- One sheet of the outer iron ring of a motor stator; the stack is 80 mm long and closes the magnetic path behind twelve teeth.
- All sizes from the shaft axis. The teeth are 15 mm wide, stand every 30° and end in flats at 71.02 mm. The ring is pressed over them after the coils are on.
- The coils' bobbins reach out to 69.15 mm, and the slot paper folded over them to 69.4 mm.
- Eight magnet poles pass the teeth and drive up to 1.5 mWb through each. The fluxes of neighbouring teeth are 120° apart in phase.
- An aluminium housing, bored 160 mm, holds the ring by shrinkage and must stay tight to 160 °C. It has a keyway 4 mm wide out to 80.7 mm, for clocking only.
- The field alternates at up to 267 Hz.
- 960,000 sheets a year.

At 267 Hz the ring must be laminated. I use 0.5 mm M400-50A, so 160 sheets make the stack, and at nearly a million a year a progressive die is the only sensible tool.

The outside is 160.3 mm. Between 20 and 160 °C aluminium outgrows steel by 11.4 × 10⁻⁶ × 160 × 140 = 0.26 mm, so 0.3 mm of interference still grips.

Inside is a twelve-sided opening with flats at 69.5 mm, 0.1 mm clear of the paper on the bobbins. Twelve notches, 1.5 mm deep and 15.04 mm wide, take the tooth ends. Their floors at 71 mm press on each tooth by 0.02 mm, which closes the magnetic joint. The ring is 8.2 mm wide at its narrowest, between the teeth. There it carries up to 1/√3 of a tooth's peak flux, 0.87 mWb, which makes 0.87 × 10⁻³ / (0.0082 × 0.080) = 1.3 T. That is 6 % more than in the teeth, but still below the 1.5 T or so at which M400-50A begins to saturate.

Six half-sheared pegs of 2.5 mm lock the sheets together. They sit behind teeth, where the flux divides. A tab 3.7 mm wide enters the keyway with play.

The part in OpenSCAD (millimetres):

```openscad
// Yoke lamination.

$fn = 96;

SLOTS = 12;
STATOR_D = 160;
SHRINK = 0.3;  // fitted with the housing at 180 C; its wall then bears 115 MPa, and the fit stays tight to 160 C
SHEET = 0.5;
// half-sheared pegs, by which the dies stack their sheets into packs
LOCK_D = 2.5;
LOCK_FIT = 0.02;
LOCK_H = 0.25;
STATOR_KEYWAY_W = 4;
STATOR_TAB_TO = 80.65;
STATOR_TAB_PLAY = 0.3;
TOOTH_W = 15;
YOKE_X = 69.5;
NOTCH_DEPTH = 1.5;
NOTCH_PLAY = 0.04;
YOKE_LOCK_R = 75.5;

SLOT_HALF = 180 / SLOTS;
eps = 0.01;

module around(count) {
    for (k = [0 : count - 1])
        rotate(360 * k / count) children();
}

module yoke_locks(diameter, height) {
    around(SLOTS / 2)
        translate([YOKE_LOCK_R, 0, 0])
            cylinder(d = diameter, h = height);
}

module yoke_shape() {
    tab_w = STATOR_KEYWAY_W - STATOR_TAB_PLAY;
    difference() {
        union() {
            circle(d = STATOR_D + SHRINK, $fn = 360);
            translate([0, -tab_w / 2]) square([STATOR_TAB_TO, tab_w]);
        }
        rotate(SLOT_HALF) circle(r = YOKE_X / cos(SLOT_HALF), $fn = SLOTS);
        around(SLOTS)
            translate([YOKE_X, 0])
                square([2 * NOTCH_DEPTH, TOOTH_W + NOTCH_PLAY], center = true);
    }
}

difference() {
    union() {
        linear_extrude(SHEET) yoke_shape();
        translate([0, 0, SHEET - eps]) yoke_locks(LOCK_D + LOCK_FIT, LOCK_H + eps);
    }
    translate([0, 0, -eps]) yoke_locks(LOCK_D, LOCK_H + eps);
}
```
